This housing turns on a robot's lower arm and carries the forearm and four motors. Datum: elbow axis (y), x toward the hand, z up; mm.

- Elbow reducer at y 58: pilot 280, sixteen M12 on Ø304. Coaxial motor at y 125: pilot 114.3, four M12 on Ø200.
- Forearm axis along x at y 0, z 250. The forearm seats at x 335: spigot 170, ten M12 and a dowel round it.
- Three motors, 130 square, behind x 262, at radius 92 from that axis, at 90°, 206° and −26° from y toward z: pilot 110, four M8 on Ø145. Their gears and end screws reach x 332.
- Upper stop: about 50 kN forward at x 104, z 249. A lower buffer faces down at x 298, z 121.
- A 61901 bearing, 24 × 6, holds the rear end of a shaft on the forearm axis, from x 268 to 274. It slides in its seat.
- A valve plate lies on top at z 427, on four M8 at 36 × 70 (x by y) round x 298, y 10.
- It hangs 1,150 from a shoulder that can bear only 25 kg more than a 35 kg housing.
- 1,500 a year.

Weight decides the metal. An iron casting of this size would be some 56 kg heavier than one of about 35 kg in aluminium, and the shoulder allows 25. So it is A356, sand cast with cores and aged before machining.

A ring holds the elbow reducer and its motor, a web rises from it, and a gearbox with a 12 mm rear wall stands across the web. The three motors hang open behind the gearbox, where air cools them. Its gear room is 61 mm deep and opens forward, so that the forearm closes it.

The upper stop has to pass between the two lower motors, whose flanges leave 35.4 mm. A 30 mm fin fits with 2.7 mm on each side, and stands on a shelf that also ties gearbox to web.

Aluminium threads are weak, so the reducer's screws go in about 2.5 diameters, and the small motors' holes are tapped M12 × 1.25 for steel inserts. The wide pilots are jig-ground.

The model, in FreeCAD:

```python
"""Elbow housing."""

import math
import FreeCAD as App
import Part
from FreeCAD import Vector

ARM_L = 1150  # shoulder to elbow
FORE_Z = 250
RANGE = {"J3": (-82.5, 170)}
STOCK = 3  # on cast faces that are machined
DRAFT = 1.5
SLIP = 0.02
LEAD = 0.8
M = {6: (1, 5), 8: (1.25, 6.8), 10: (1.5, 8.5), 12: (1.75, 10.2)}  # pitch, core
DOWEL_D = 10
DOWEL_L = 30
DOWEL_HOLE = DOWEL_L / 2 + 2
GAUGE_HOLE = (6, 8)  # one on each side of every joint: a two-pin gauge drops into the pair at the axis's zero


class RV3:
    od, pilot, pcd, count, m, flange, room = 325, 280, 304, 16, 12, 45, 42


class BIG:
    corner, pilot, pcd, m = 230, 114.3, 200, 12


class SMALL:
    pilot, pcd = 110, 145


MOTOR_OFF = 67  # a coaxial motor's flange behind its reducer's mounting face


class B61901:
    od, width = 24, 6


BUFFER_H = 50
BUFFER_M = 10
BUFFER_STUD = 15
STRIKER_AT = (-76, 920)
FIN_T, FIN_TOP, SHELF, SHELF_PLAN = 30, 274, [(154, 98, 8), (246, 98, 8), (262, 126), (262, 143), (112, 143)], [(100, -20), (240, -95), (270, -95)]
BUFFER_PLATE_T = 16
BUFFER_PLATE_HOLES = [(-26, 0), (13, 0)]
MODULE = 2
WRIST_TEETH = (44, 48)
FLOAT = 1  # end room of a sliding ring: the aluminium forearm grows 0.3 more than the shafts in 40 K
J3_FACE = 58
GEARBOX_X, GEARBOX_WALL, LOBE_R = (262, 335), 12, 82
WRIST_MOTOR_ANGLES = {"J4": 206, "J5": 90, "J6": -26}  # round the forearm axis, from +y toward +z
ELBOW_RING = [(0, 55), (169, 55), (165, 140, 60), (147, 207, 10), (125, 207, 6), (121, 128, 6), (0, 128)]  # (r, y) round the J3 motor
WEB_Y = (62, 205)
WEB_IN = [(0, 0, 158), (282, 108, 52), (284, 300, 48)]
WEB_OUT = [(10, 5, 122), (262, 122, 45), (268, 245, 45)]
BAY_Y, BAY_FLOOR = 167, [(-40, 172), (14, 172), (81, 143)]  # the wrist motors' bay: its side, and (x, z) along its floor
BAY_FILLET, CHIN_FILLET = 10, 30  # where the web meets the gearbox, behind it and under it
MOTOR_FACE = (147, 45)  # behind each wrist motor's pilot: a square, with corners of the back-facing cutter's radius
INSERT = (12, 12)  # steel bushes for the wrist motors' screws: outer thread, length; they strip at 55 kN, over a preload of 30
WEB_POCKET, WEB_WALL = [(174, 16, 13), (270, 124, 16), (218, 150, 22), (120, 150, 22)], 22
GEAR_HOLLOW, GEARBOX_FLANGE = [(140, -75, 24), (140, -15, 22), (62, 118, 22)], 37  # circles (y, z, r) beside the lobes, behind the flange
ROOT_PILOT = 170
ROOT_HOLES = [(side * y, z) for y, z in ((45, -111), (136, -87), (146, -8), (101, 55), (44, 147)) for side in (1, -1)]
ROOT_DOWEL = (0, -106)
X, Y, Z = Vector(1, 0, 0), Vector(0, 1, 0), Vector(0, 0, 1)


def sin(degrees):
    return math.sin(math.radians(degrees))


def cos(degrees):
    return math.cos(math.radians(degrees))


def tan(degrees):
    return math.tan(math.radians(degrees))


def polar(r, degrees):
    return (r * cos(degrees), r * sin(degrees))


def circle_of(pcd, count):
    """A bolt circle; its holes straddle the x axis."""
    return [polar(pcd / 2, 180 / count + k * 360 / count) for k in range(count)]


def corners(w, h):
    return [(sx * w / 2, sy * h / 2) for sx, sy in ((1, 1), (-1, 1), (-1, -1), (1, -1))]


def frame(origin, x_dir, z_dir):
    """The placement whose XY plane has that origin, x direction and normal."""
    return App.Placement(Vector(*origin), App.Rotation(x_dir, z_dir.cross(x_dir), z_dir, "ZXY"))


def facing(way, x=0, y=0, z=0):
    """The plane through a point that looks along one of the axes."""
    return frame((x, y, z), Y if way.x else X, way)


def back(plane, offset=0):
    """That plane, moved along its normal and looking the other way."""
    return plane * App.Placement(Vector(0, 0, offset), App.Rotation(X, 180))


def spot(plane, u, v, w=0):
    return plane * App.Placement(Vector(u, v, w), App.Rotation())


def hull(circles):
    """The face inside a band round circles (u, v, r), listed anticlockwise."""
    normals = [math.degrees(math.atan2(b[1] - a[1], b[0] - a[0]) - math.acos((a[2] - b[2]) / math.dist(a[:2], b[:2])))
               for a, b in zip(circles, [*circles[1:], circles[0]])]
    rim = lambda c, angle: Vector(c[0] + c[2] * cos(angle), c[1] + c[2] * sin(angle), 0)
    edges = []
    for k, c in enumerate(circles):
        enter, leave = normals[k - 1], normals[k]
        edges.append(Part.Arc(rim(c, enter), rim(c, enter + (leave - enter) % 360 / 2), rim(c, leave)).toShape())
        edges.append(Part.LineSegment(rim(c, leave), rim(circles[(k + 1) % len(circles)], leave)).toShape())
    return Part.Face(Part.Wire(edges))


def outline(points):
    """A face through corners (u, v), or (u, v, radius) where they are rounded."""
    path = []
    for k, p in enumerate(points):
        corner = Vector(p[0], p[1], 0)
        if len(p) == 3:
            before, after = points[k - 1], points[(k + 1) % len(points)]
            a = (Vector(before[0], before[1], 0) - corner).normalize()
            b = (Vector(after[0], after[1], 0) - corner).normalize()
            half, radius = math.degrees(a.getAngle(b)) / 2, p[2]
            inward = (a + b).normalize()
            reach = radius / tan(half)
            path.append([corner + a * reach, corner + inward * (radius / sin(half) - radius), corner + b * reach])
        else:
            path.append([corner])
    edges = []
    for here, there in zip(path, [*path[1:], path[0]]):
        if len(here) == 3:
            edges.append(Part.Arc(*here).toShape())
        edges.append(Part.LineSegment(here[-1], there[0]).toShape())
    return Part.Face(Part.Wire(edges))


def oblong(w, h, r):
    return hull([(u, v, r) for u, v in corners(w - 2 * r, h - 2 * r)])


def extrude(face, plane, amount):
    """Puts a face on a plane and extrudes it along the plane's normal."""
    return face.extrude(Vector(0, 0, amount)).transformed(plane.toMatrix())


def turned(profile, plane):
    """Revolves a profile (r, height) about the plane's normal."""
    section = outline(profile).rotated(Vector(0, 0, 0), X, 90)
    return section.revolve(Vector(0, 0, 0), Z, 360).transformed(plane.toMatrix())


FLAT_CORNER = 10


def seat(at, d, high, fit=False):
    r = d / 2
    wall = [(r, high - LEAD), (r + LEAD, high)] if fit else [(r, high)]
    return turned([(0, 0), (r, 0), *wall, (0, high)], at)


def flat(at, w, h, high, corner=FLAT_CORNER):
    return extrude(oblong(w, h, corner), at, high)


def holes(at, points, d, deep, m=0, thread=0):
    r = d / 2
    mouth = [(r, -thread), (m / 2, -thread), (m / 2, 2)] if m else [(r, 2)]
    hole = turned([(0, -deep - r / tan(59)), (r, -deep), *mouth, (0, 2)], facing(Z))
    return Part.makeCompound([hole.transformed(spot(at, *p).toMatrix()) for p in points])


def tapped(at, points, m, thread):
    pitch, core = M[m]
    return holes(at, points, core, thread + 2 * pitch, m, thread)


def tapped_through(at, points, m, wall):
    return tapped(at, points, m, wall + 2.5 * M[m][0])


def grease_port(at, deep):
    return holes(at, [(0, 0)], 9, deep, 10, 11)


def dowel_holes(at, points):
    return holes(at, points, DOWEL_D, DOWEL_HOLE)


def gauge_hole(way, x, y, z):
    return holes(facing(way, x, y, z), [(0, 0)], *GAUGE_HOLE)


def buffer_seat(at):
    return tapped(at, [(0, 0)], BUFFER_M, BUFFER_STUD + 3)


def machine(part, *groups):
    """Takes the listed features off the part."""
    for group in groups:
        for tool in group:
            part = part.cut(tool)
    return part


def case_holes(rv):
    return circle_of(rv.pcd, rv.count)


def case_screw(rv, aluminium):
    """Its length: it goes about 1.5 diameters into iron, and 2.5 into aluminium."""
    return 5 * math.floor((rv.flange + (2.7 if aluminium else 1.7) * rv.m) / 5)


def case_seat(rv, at, face_d, high=2 * STOCK, aluminium=False):
    """What a housing needs for a reducer's case: face, pilot bore and tapped holes."""
    return [seat(back(at), face_d, high),
            seat(back(at, rv.room), rv.pilot, rv.room, fit=True),
            tapped(back(at), case_holes(rv), rv.m, case_screw(rv, aluminium) - rv.flange + 3)]


def motor_seat(motor, at, wall, high=2 * STOCK):
    return [seat(at, motor.corner + 4, high),
            seat(spot(at, 0, 0, -wall), motor.pilot, wall, fit=True),
            tapped_through(at, circle_of(motor.pcd, 4), motor.m, wall)]


def line_bore(rv, at):
    """The motor's pilot, bored from the reducer's side so that the two run in line."""
    return seat(back(at, MOTOR_OFF + STOCK + 1), BIG.pilot, MOTOR_OFF + STOCK + 1 - rv.room, fit=True)


def side(y):
    """The (x, z) plane of a link at that y, seen from the robot's right."""
    return facing(-Y, y=y)


J3_CASE = facing(Y, y=J3_FACE)
J3_MOTOR = spot(J3_CASE, 0, 0, MOTOR_OFF)
STRIKER_FACE = frame((STRIKER_AT[0], 0, STRIKER_AT[1]), -Z, Vector(-cos(DRAFT), sin(DRAFT), 0))
WRIST_CENTRES = MODULE * sum(WRIST_TEETH) / 2
LOBES = {joint: polar(WRIST_CENTRES, angle) for joint, angle in WRIST_MOTOR_ANGLES.items()}
GEARBOX_REAR, GEARBOX_FRONT = (facing(X, x, 0, FORE_Z) for x in GEARBOX_X)
WRIST_MOTORS = {joint: spot(GEARBOX_REAR, *at) for joint, at in LOBES.items()}
GEAR_ROOM = GEARBOX_X[1] - GEARBOX_X[0] - GEARBOX_WALL
ELBOW_PARTING = J3_FACE - STOCK
GEARBOX_TOP, GEARBOX_BOTTOM = WRIST_CENTRES + LOBE_R + 4, LOBES["J4"][1] - LOBE_R - 8
ROOF = frame((sum(GEARBOX_X) / 2, ELBOW_PARTING, FORE_Z + GEARBOX_TOP), X, Vector(0, -sin(DRAFT), cos(DRAFT)))
ROOF_HOLES = [(u, v - ELBOW_PARTING + 10) for u, v in corners(36, 70)]
CHIN = frame((sum(GEARBOX_X) / 2, ELBOW_PARTING, FORE_Z + GEARBOX_BOTTOM), X, Vector(0, -sin(DRAFT), -cos(DRAFT)))
J3_STOP = spot(CHIN, 0, ELBOW_PARTING + 10)
FIN_END = back(App.Placement(Vector(0, 0, 0), App.Rotation(Y, RANGE["J3"][1] + 1))
               * App.Placement(Vector(0, 0, -ARM_L), App.Rotation()) * STRIKER_FACE, BUFFER_H + BUFFER_PLATE_T)
ELBOW_PADS = [(x, -z) for z in (58, 160) for x in (175, 213)]  # accessory holes
ELBOW_FIXTURE = [holes(side(y), [(x, -v) for x, v in ELBOW_PADS[k:k + 2]], M[8][1], wall + 1)
                 for k, y, wall in ((0, WEB_Y[0], WEB_WALL), (2, -FIN_T / 2, FIN_T))]
ELBOW_PORTS = [grease_port(App.Placement(Vector(0, 0, 0), App.Rotation(Y, -70)) * App.Placement(Vector(0, 88, 167.6), App.Rotation(X, -2.4)), 32),
               grease_port(spot(CHIN, -10, 115), 36),
               grease_port(facing(-Y, ROOF.Base.x, LOBES["J4"][0] - LOBE_R - 2, FORE_Z + LOBES["J4"][1]), 30)]
ELBOW_RIGHT = [*case_seat(RV3, J3_CASE, RV3.od + 20, STOCK + 1, aluminium=True), line_bore(RV3, J3_CASE), gauge_hole(-X, -168.2, 72, 0)]
ELBOW_LEFT = [*motor_seat(BIG, J3_MOTOR, MOTOR_OFF - RV3.room + 1),
              tapped_through(facing(Y, y=WEB_Y[1]), ELBOW_PADS, 8, WEB_WALL), *ELBOW_PORTS]
ELBOW_FRONT = [flat(spot(GEARBOX_FRONT, 0, 24), 350, 330, 8),  # forearm face
               seat(spot(GEARBOX_FRONT, 0, 0, -GEAR_ROOM), ROOT_PILOT, GEAR_ROOM, fit=True),  # wheel room and forearm pilot
               *(seat(spot(at, 0, 0, GEARBOX_WALL), SMALL.pilot + 4, GEAR_ROOM) for at in WRIST_MOTORS.values()),  # pinion room
               *(seat(spot(at, 0, 0, -7), SMALL.pilot, GEARBOX_WALL + 7, fit=True) for at in WRIST_MOTORS.values()),  # motor pilot
               seat(spot(GEARBOX_REAR, 0, 0, GEARBOX_WALL - B61901.width - FLOAT), B61901.od + SLIP, B61901.width + FLOAT, fit=True),  # bearing seat
               *(flat(spot(at, 0, 0, -6), MOTOR_FACE[0], MOTOR_FACE[0], 6, MOTOR_FACE[1]) for at in WRIST_MOTORS.values()),  # motor face
               *(holes(back(at), circle_of(SMALL.pcd, 4), 10.8, INSERT[1] + 9, INSERT[0], INSERT[1] + 6) for at in WRIST_MOTORS.values()),  # inserts
               tapped(GEARBOX_FRONT, ROOT_HOLES, 12, 27),  # forearm screws
               tapped(ROOF, ROOF_HOLES, 8, 17),  # valve plate
               dowel_holes(GEARBOX_FRONT, [ROOT_DOWEL]),
               buffer_seat(J3_STOP),
               tapped(FIN_END, BUFFER_PLATE_HOLES, 6, 19)]  # buffer plate


def stop_fin():
    """It stands on the gearbox's wall between the J4 and J6 motors, and on a shelf that also ties the gearbox to the web."""
    wall, top, web = GEARBOX_X[0], FIN_END.Base, WEB_Y[0] + 5
    fin = extrude(outline(SHELF), side(web), web - SHELF_PLAN[-1][1])
    fin = fin.common(extrude(outline([*SHELF_PLAN, (SHELF_PLAN[-1][0], web), (SHELF_PLAN[0][0], web)]), facing(Z), FIN_TOP))
    upright = [SHELF[-1], SHELF[-2], (wall, FIN_TOP), (top.x - 10, FIN_TOP), (top.x - 10, 180)]
    fin = fin.fuse(extrude(outline(upright), side(FIN_T / 2), FIN_T))
    beyond = Part.makeBox(400, 400, 100, Vector(-200, -200, 0)).transformed(FIN_END.toMatrix())
    return fin.cut(beyond).removeSplitter()


def elbow_skin():
    sections = [hull(circles).transformed(side(y).toMatrix()).OuterWire for circles, y in zip((WEB_IN, WEB_OUT), WEB_Y)]
    skin = Part.makeLoft(sections, True)
    skin = skin.makeFillet(28, [e for e in skin.Edges if e.CenterOfMass.y > WEB_Y[1] - 0.1])
    skin = skin.cut(turned([(0, ELBOW_RING[-1][1]), (127, ELBOW_RING[-1][1]), (131, 240), (0, 240)], facing(Y)))
    skin = skin.fuse(turned(ELBOW_RING, facing(Y)))
    fall, lobe = tan(DRAFT), LOBE_R + 2
    section = [(ELBOW_PARTING, GEARBOX_TOP - 60, 60), (-30, GEARBOX_TOP - 60 - (ELBOW_PARTING + 30) * fall, 60), (*LOBES["J4"], lobe),
               (-80, GEARBOX_BOTTOM + 60 + (ELBOW_PARTING + 80) * fall, 60), (ELBOW_PARTING, GEARBOX_BOTTOM + 60, 60), (*LOBES["J6"], lobe)]
    skin = skin.fuse(extrude(hull(section), spot(GEARBOX_REAR, 0, 0, -2), GEARBOX_X[1] - GEARBOX_X[0] + 2 + STOCK))
    skin = skin.fuse(stop_fin())
    skin = skin.fuse(extrude(outline(SHELF), side(WEB_Y[0] + 5), WEB_Y[0] + 5))
    for z, x0, x1 in ((SHELF[0][1], SHELF[0][0] + 3, SHELF[1][0] - 3), (CHIN.Base.z, SHELF[1][0] - 3, GEARBOX_X[1] - 6)):
        y, r = WEB_Y[0], CHIN_FILLET
        corner = [(y + 5, z + 5), (y - r - 2, z + 5), (y - r - 2, z + 1), (y + 0.5, z + 1, r), (y + 0.5, z - r), (y + 5, z - r)]
        skin = skin.fuse(extrude(outline(corner), facing(X, x0), x1 - x0))
    return skin.removeSplitter()


def elbow_rooms():
    """The J3 reducer's room, and the wrist motors' bay with the gear room ahead of it."""
    reducer = turned([(0, -10), (RV3.pilot / 2 - STOCK, -10), (RV3.pilot / 2 - 5, RV3.room - STOCK), (BIG.pilot / 2 - 4, RV3.room - STOCK),
                      (BIG.pilot / 2 - 4, 80), (0, 80)], J3_CASE)
    wall = GEARBOX_X[0] - 2
    bay = extrude(outline([*BAY_FLOOR, (wall, BAY_FLOOR[-1][1]), (wall, 370), (BAY_FLOOR[0][0], 370)]), side(BAY_Y), BAY_Y - 20)
    bay = bay.makeFillet(BAY_FILLET, [e for e in bay.Edges if abs(e.CenterOfMass.x - wall) < 0.1 and abs(e.CenterOfMass.y - BAY_Y) < 0.1])
    bay = bay.fuse(extrude(hull(WEB_POCKET), side(WEB_Y[1] - WEB_WALL), WEB_Y[1] - WEB_Y[0] - 2 * WEB_WALL))
    for at in WRIST_MOTORS.values():
        bay = bay.fuse(Part.makeCylinder(SMALL.pilot / 2 - 3, 95, spot(at, 0, 0, -10).Base, X))
    floor = spot(GEARBOX_REAR, 0, 0, GEARBOX_WALL + STOCK)
    bay = bay.fuse(Part.makeCylinder(82, 70, floor.Base, X))
    hollow = hull([*GEAR_HOLLOW, *((*LOBES[joint], SMALL.pilot / 2 + 6) for joint in ("J5", "J4"))])
    bay = bay.fuse(extrude(hollow, floor, GEAR_ROOM - STOCK - GEARBOX_FLANGE))
    return reducer, bay.removeSplitter()


housing = machine(elbow_skin(), elbow_rooms(), ELBOW_RIGHT, ELBOW_LEFT, ELBOW_FRONT, ELBOW_FIXTURE)

result = housing.removeSplitter()
Part.show(result)
```
